Left half of a toy crane's outer boom. Datum: elbow axis; x along the boom, z up, y left from the joint plane.
- Right half: four pegs, 1.2 mm across and 1.8 long, at (x, z) = (12, 9.7), (30, 9.7), (30, 23.3), (53.6, 8.8).
- Sliding stage: 10.4 mm square, centred on z = 16.5. Its rear end travels from x = 10.5 to 42.2 and must stop there. Each side has a groove 1 mm deep and 3.2 high, starting 2.5 mm from that end.
- Foam brake on the stage's top: 7 x 4 x 2 mm, pressed to about 1.4.
- Winch drum: 22 mm across, 8 wide, at (-2.2, 20.5), on 8 mm journals. On each journal a rubber ring, 8 x 1.5 mm, is squeezed between the knob and the boom's side. Its cord runs forward above the boom.
- Elbow: a fork 9.8 mm wide, a 2.2 mm screw, and a 7.2 x 1.5 mm rubber washer each side; 0.24 N m.
- Folded, the boom must stop on the arm. The root of the arm's fork then slopes from (x, z) = (9.4, 0.3) to (1.5, -5.2).
- A 20 N tug on the stage, shared by both halves.

Stage and stop sit inside a closed boom, and the drum between its cheeks, with the rim out at the top and rear. So the boom is moulded in two ABS halves that open every hollow towards the joint plane. Solvent cement closes them; a weld's collapse could pinch the stage.

- The channel leaves 0.2 mm beside the stage. A key, 5.3 mm long and 2.8 high, reaches 0.8 mm into its groove from x = 44.7, which stops the rear end at 42.2. Half the tug on it is 10 / (0.8 x 2.8) = 4.5 MPa.
- The front end thickens into a collar. A recess in its roof holds the foam, near the mouth, where the stage always passes.
- The drum turns in a pocket of 11.4 mm radius, with an 8.3 mm hole for the journal. Round the hole, a 15 mm cheek seats the rubber ring.
- Below, half of a 9.4 mm knuckle fits the fork. Its sloping front underside lands on the fork's root as the folding stop. A recess about 1 mm deep keeps the washer in place. The 2.6 mm pin beside it stops nothing: folded, it stands over 1 mm clear of the arm, and it can be left out.
- Four 1.3 mm holes take the pegs. Half a ring on the collar guides the cord.

The part in CadQuery (millimetres):

```python
"""Left sleeve."""

import cadquery as cq
from math import radians, sin

DRAFT = 1.0
FIT_DRAFT = 0.6  # on tall bosses and on faces that slide
SMALL_CLEAR = 2.45
WASHER_D = 7.2
WASHER_T = 1.5
WASHER_SQUEEZE = 0.33
DRAG_L = 7
DRAG_W = 4
DRAG_T = 2
DRAG_SQUEEZE = 0.6
DRAG_ROOM = DRAG_T - DRAG_SQUEEZE
BOOM_Z = 16.5
SLEEVE_HALF, SLEEVE_HIGH, COLLAR, COLLAR_HALF, COLLAR_HIGH = 6.8, 8.1, (50, 57.2), 8.3, 9.8
KNUCKLE_HALF, KNUCKLE_R = 4.7, 4.8
ELBOW_WASHER_Y = KNUCKLE_HALF + 0.19 + WASHER_SQUEEZE - WASHER_T
KNUCKLE = [(9.4, 9), (9.4, 0.3), (1.5, -5.2, 3.5), (-5.2, -1.5, 3.5), (-4.6, 9)]
STOP_PIN = (-3.2, 5.5)
SLEEVE_PEGS = [(12, 9.7), (30, 9.7), (30, 23.3), (53.6, 8.8)]
SLEEVE_PAD_X = 53.5
STAGE_HALF = 5.2
STAGE_REAR = 27.2
SLEEVE_PAD_Z = BOOM_Z + STAGE_HALF + DRAG_ROOM - 0.1
STAGE_OUT = 15
EYE_R = 3.1
EYE_WIRE = 1.4
SLEEVE_EYE = (55.4, 29.4)
WINCH_X = -2.2
WINCH_Z = 20.5
DRUM_R = 11
DRUM_HALF = 4
JOURNAL_D = 8


def outline(corners, y):
    """A closed wire in (x, z) at y; a corner's third number is its radius."""
    wire = cq.Wire.makePolygon([(c[0], y, c[1]) for c in corners], close=True)
    for u, v, radius in (c for c in corners if len(c) > 2 and c[2]):
        corner = cq.Workplane(obj=wire).vertices(cq.selectors.NearestToPointSelector((u, y, v)))
        wire = wire.fillet2D(radius, corner.vals())
    return wire


def rect(u0, u1, v0, v1, radius=0):
    return [(u0, v0, radius), (u1, v0, radius), (u1, v1, radius), (u0, v1, radius)]


def prism(start, end, corners, slope=DRAFT, edge=0):
    """An extrusion along y that narrows from start to end by the draft, with its far edge rounded."""
    feature = (
        cq.Workplane("XZ", origin=(0, start, 0))
        .add(outline(corners, start))
        .toPending()
        .extrude(start - end, taper=slope)
    )
    if edge:
        feature = feature.faces(">Y").edges().fillet(edge)
    return feature


def post(start, end, at, d, slope=DRAFT):
    """A round boss or cored hole of diameter d at its start."""
    length = end - start
    cone = cq.Solid.makeCone(
        d / 2, d / 2 - length * sin(radians(slope)), length, cq.Vector(at[0], start, at[1]), cq.Vector(0, 1, 0)
    )
    return cq.Workplane(obj=cone)


def hole(start, end, at, d):
    return cq.Workplane("XZ", origin=(0, start, 0)).moveTo(*at).circle(d / 2).extrude(start - end)


def boom_bar(x0, x1, high, radius=0):
    return rect(x0, x1, BOOM_Z - high, BOOM_Z + high, radius)


body = (
    prism(0, SLEEVE_HALF, [(-4.8, BOOM_Z - SLEEVE_HIGH, 0.6), (COLLAR[0] + 1, BOOM_Z - SLEEVE_HIGH), (COLLAR[0] + 1, BOOM_Z + SLEEVE_HIGH), (-7, BOOM_Z + SLEEVE_HIGH), (-7, 14)], edge=0.5)
    .union(post(0, SLEEVE_HALF, (WINCH_X, WINCH_Z), 15))
    .union(prism(0, COLLAR_HALF, boom_bar(*COLLAR, COLLAR_HIGH, 0.7), edge=0.5))
    .union(prism(0, KNUCKLE_HALF, KNUCKLE, slope=FIT_DRAFT))
    .union(post(0, KNUCKLE_HALF, (0, 0), 2 * KNUCKLE_R, slope=FIT_DRAFT))
    .union(post(3, 6.4, STOP_PIN, 2.6))
)

# half of the eye, on the sleeve's side of the joint
eye = (
    cq.Workplane("XZ", origin=(SLEEVE_EYE[0], 0, SLEEVE_EYE[1]))
    .moveTo(0, EYE_R)
    .circle(EYE_WIRE)
    .revolve(180, (0, 0, 0), (-1, 0, 0))
)

room = STAGE_HALF + 0.2
sleeve = (
    body.union(eye)
    .cut(prism(0, room, boom_bar(10.3, 60, room), FIT_DRAFT))
    .cut(post(0, DRUM_HALF + 0.3, (WINCH_X, WINCH_Z), 2 * DRUM_R + 0.8))
    .cut(hole(0, 8, (WINCH_X, WINCH_Z), JOURNAL_D + 0.3))
    .cut(prism(0, 3.1, [(7.8, 7.4, 0.5), (7.8, 1.2, 0.5), (4.8, -0.8, 0.4), (4.8, 4.8, 3), (-3, 4.8, 0.5), (-3, 7.4, 0.5)]))  # cored
    .cut(hole(KNUCKLE_HALF, ELBOW_WASHER_Y, (0, 0), WASHER_D + 0.3))
    .cut(hole(0, 8, (0, 0), SMALL_CLEAR))
    .union(prism(room + 0.3, STAGE_HALF - 0.8, boom_bar(STAGE_REAR + 2.5 + STAGE_OUT, COLLAR[0], 1.4), slope=0))  # key that stops the second stage
    .cut(prism(0, DRAG_L / 2 + 0.1, rect(SLEEVE_PAD_X - DRAG_W / 2 - 0.1, SLEEVE_PAD_X + DRAG_W / 2 + 0.1, BOOM_Z, SLEEVE_PAD_Z), FIT_DRAFT))
    .cut(cq.Workplane("XZ").pushPoints(SLEEVE_PEGS).circle(1.3 / 2).extrude(-2.2))
)

result = sleeve
```
